In a robot's joint drive, the motor's magnet ring has to be carried by a thin hollow shaft. Positions are given from the drive's output face, rising to the rear.

- Magnet ring: 44 mm bore, from 38 to 56 mm.
- Shaft: steel, ground to 12.01 mm, with a 9.5 mm bore.
- A fixed bearing boss reaches into the magnet ring as far as 42.5 mm. It tapers from 25 mm across at 38 mm to 24.5 mm at its end. A spacer on the shaft ends at 43 mm and gives the axial stop.
- An encoder disc, 29 mm across, needs a flat seat at 56.7 mm.
- Motor torque 6.4 N m at peak, up to 4,700 rpm, with quick reversals.
- The motor may run 80 °C above the temperature of assembly.
- Made 36,000 times a year.

Quick reversals call for little inertia, so the hub is aluminium 7075, turned in one piece. The bearing boss takes up the front of the magnet ring. The hub therefore has a recess there, 26.5 mm wide and 5 mm deep, which clears the boss by 0.7 mm at the recess's mouth and by 1 mm at the boss's end. Its floor stops on the spacer.

Behind that and the bore's 0.4 mm chamfer, 13.3 mm of length remain to grip the shaft. The bore is 11.96 mm, a press of 0.05 mm. At 80 °C of warming aluminium outgrows steel by 0.01 mm, and the 0.04 mm left still presses with about 80 MPa. At a friction of 0.1 this holds some 24 N m, 3.8 times the peak, without a key.

The magnet ring is bonded on with 0.05 mm of play, and the rear face is the encoder disc's seat.

CAD program (build123d, mm):

```python
"""Large rotor hub."""

import functools
from dataclasses import dataclass
from build123d import *

HUB_PRESS = 0.04  # of the bore, under the nominal 12 mm; on the shaft's 12.01 mm the press is 0.05
BOND = 0.05  # play of a bonded seat
CHAMFER = 0.4


@dataclass(frozen=True)
class Drive:
    """One size of joint drive. z runs from the output face to the back, and X points at the locating pin."""

    name: str
    d: float
    length: float
    nose: float  # where the housing begins
    bearing: tuple  # crossed rollers: bore, outside, front and back of the outer ring
    module: float
    ring_teeth: int
    ring_d: float
    sun_teeth: int  # of the output stage
    carrier_back: float
    planets: tuple  # output stage, from and to
    plate: tuple  # first carrier
    first_planets: tuple
    wall: tuple  # between gears and motor
    stator: tuple  # outside, bore
    stack: tuple
    winding: float
    rotor_bore: float
    back: float  # the housing's end, on which the board lies
    pin: tuple  # planet pins of the output stage, which also dowel the next link
    key: tuple  # locating pin: diameter, length, depth in the ring gear
    key_at: float
    bolt: int
    bolt_length: int
    bolt_circle: float
    hub: float  # thickness of the link that is bolted on
    plug_at: float
    plug: tuple  # both plugs: along the radius, across, height over the rear cover
    mouth: float  # in the rear cover, where the loom turns into the shaft
    bridge: tuple  # the ring of transistors on the board: radius, width
    lead: float  # of the windings
    band_wall: float  # of the clamp round the housing
    clamp_screw: float
    clamp_length: int
    clamp_span: float
    lug: tuple  # of the link: diameter, height
    ear: tuple  # of the cap: width, and height under the screw's head, where the band has curved clear of it


LARGE = Drive(
    name="Large", d=82, length=68, nose=1, bearing=(60, 76, 4, 12), module=0.8, ring_teeth=78, ring_d=72, sun_teeth=24, carrier_back=13.5,
    planets=(13.9, 23.1), plate=(23.3, 26), first_planets=(26.2, 31.1), wall=(31.5, 34), stator=(75, 55), stack=(38, 56), winding=3, rotor_bore=44, back=60,
    pin=(8, 25), key=(5, 10, 2), key_at=17.5, bolt=5, bolt_length=16, bolt_circle=40, hub=4.5, plug_at=25, plug=(18, 16.6, 5.6), mouth=20, bridge=(27, 6), lead=1.8,
    band_wall=4, clamp_screw=4, clamp_length=25, clamp_span=89, lug=(8, 8), ear=(8.8, 17),
)
ROTOR_BEARING = (12, 21, 5)  # 6801
SHIM = 0.2  # hardened rings between the gears' ends and the aluminium
SHIMS = {"Planet shim": (14, 8, SHIM), "Sun shim": (15, 9, SHIM), "Wall shim": (71.8, 30, SHIM), "Rotor spacer": (14.5, 12, 0.5)}  # outside, bore, thickness
BEARING_LIP = 1
ROTOR_RECESS = 26.5
CODE_DISC = (29, 12, 2)
CHIP_HEIGHT = 0.9  # of the driver board's QFN and DFN packages
CODE_GAP = CHIP_HEIGHT + 0.4  # from board to disc


def broken(profile):
    """A closed half section of (diameter, z) corners; a third number chamfers that corner."""
    points = []
    for k, corner in enumerate(profile):
        here = Vector(corner[0] / 2, corner[1])
        if len(corner) == 2:
            points.append(here)
        else:
            points += [here + (Vector(p[0] / 2, p[1]) - here).normalized() * corner[2] for p in (profile[k - 1], profile[(k + 1) % len(profile)])]
    return [(p.X, p.Y) for p in points]


def turned(profile):
    """That half section, revolved about Z."""
    with BuildPart() as part:
        with BuildSketch(Plane.XZ):
            with BuildLine():
                Polyline(*broken(profile), close=True)
            make_face()
        revolve(axis=Axis.Z)
    return part.part


def boss_end(size):
    return size.wall[0] + BEARING_LIP + 2 * ROTOR_BEARING[2]


def rotor_disc_seat(size):
    return size.back - CODE_GAP - CODE_DISC[2]


def rotor_hub_profile(size):
    """Its floor stops on the spacer behind the bearings."""
    front, back, floor = size.stack[0], rotor_disc_seat(size), boss_end(size) + SHIMS["Rotor spacer"][2]
    outside, bore = size.rotor_bore - BOND, ROTOR_BEARING[0] - HUB_PRESS
    return [(ROTOR_RECESS, front), (outside, front, 0.3), (outside, back), (bore, back), (bore, floor, CHAMFER), (ROTOR_RECESS, floor)]


@functools.cache
def make_rotor_hub(size):
    with BuildPart() as hub:
        add(turned(rotor_hub_profile(size)))
    return hub.part


result = make_rotor_hub(LARGE)
```
